When our SF6 breaker pole opens, the last current leaves through a fixed pin on the pole's axis. Design its shank. The same piece must clamp and centre the contact carrier on the upper terminal.

Take the inner face of the carrier's floor as datum. The floor is 8 mm thick with a 12.5 mm hole. Behind it the copper terminal has an M12 thread, 19 mm deep. A lock washer, 13 × 18 × 1.1 mm, lies on the datum face.

A tungsten-copper tip, 14 mm across and 24 mm long, must end 65 mm from the datum. It has an 8 mm hole, 6.5 mm deep. A sprung tulip slides on the tip and stops 1.7 mm short of the shank.

The clamp needs about 12 kN, as 1250 A crosses the carrier's joint. The pin itself carries 31.5 kA for some 20 ms. The only access is from the tip's end, inside a 46 mm bore. 3,000 a year.

This shank is a conductor for milliseconds and a bolt for life. CuCr1Zr suits both, as it keeps its hardness when hot. The shank is turned from bar.

It is 14 mm across to run flush with the tip. Its 154 mm² warm by about 5 K: (31,500/154)² × 2.2×10⁻⁵ × 0.02 / 0.00345.

The tip sits on a 7.9 mm peg, 6 mm long, which leaves 0.05 mm all round for silver braze. The braze needs over 600 °C, but CuCr1Zr softens for good above about 500 °C, and a soft stud would yield under the clamp's pull. So heat only the tip's end, by induction, and chill the collar and stud meanwhile.

A collar with a 17 mm hexagon lets a long socket pass over the pin and tighten it from the open end. At 30 N·m the M12 stud pulls 30 / (0.2 × 0.012) = 12.5 kN. The weakest section, the 9.55 mm thread relief, then sees 175 MPa.

Next to the collar, a 12.45 mm pilot reaches 4.4 mm into the carrier's 12.5 mm hole and centres it. The stud is 25 mm long, so 15.9 mm of it enters the terminal.

The part in CadQuery (millimetres):

```python
"""Arcing pin. Its stud centres the carrier and clamps it to the upper terminal.

Z = 0 is the collar's face on the washer, 1.1 mm from the carrier's floor (the brief's datum) toward the tip.
The stud points to +Z, the tip to -Z.
"""

import math

import cadquery as cq

PIN_TAP = (12, 19, 22)
PIN_PLAY = 0.05
CARRIER_HOLE = 12.5
ARC_D = 14
ARC_L = 64
ARC_TIP = 24
ARC_PEG_D = 8
ARC_PEG = 6
BRAZE_GAP = 0.1
ARC_COLLAR_D, ARC_COLLAR, ARC_AF, ARC_PILOT, ARC_STUD, ARC_PITCH = 19, 7, 17, 5.5, 25, 1.75


def relief_size(d, pitch):
    """Diameter and width of an outside thread's relief."""
    return d - 1.4 * pitch, 2 * pitch


def hexagon(across_flats, height):
    return (
        cq.Workplane("XY")
        .polygon(6, across_flats / math.cos(math.pi / 6))
        .extrude(height)
    )


floor, width = relief_size(PIN_TAP[0], ARC_PITCH)

pin = (
    cq.Workplane("XY")
    .circle(ARC_COLLAR_D / 2)
    .extrude(-ARC_COLLAR)
    .intersect(hexagon(ARC_AF, -ARC_COLLAR))
    .faces("<Z").workplane()
    .circle(ARC_D / 2)
    .extrude(ARC_L - ARC_TIP - ARC_COLLAR)
    .faces("<Z").workplane()
    .circle((ARC_PEG_D - BRAZE_GAP) / 2)
    .extrude(ARC_PEG)
    .faces(">Z").workplane()
    .circle((CARRIER_HOLE - PIN_PLAY) / 2)
    .extrude(ARC_PILOT)
    .faces(">Z").workplane()
    .circle(floor / 2)
    .extrude(width)
    .faces(">Z").workplane()
    .circle(PIN_TAP[0] / 2)
    .extrude(ARC_STUD - ARC_PILOT - width)
    .faces(">Z").edges()
    .chamfer(1)
)

result = pin
```
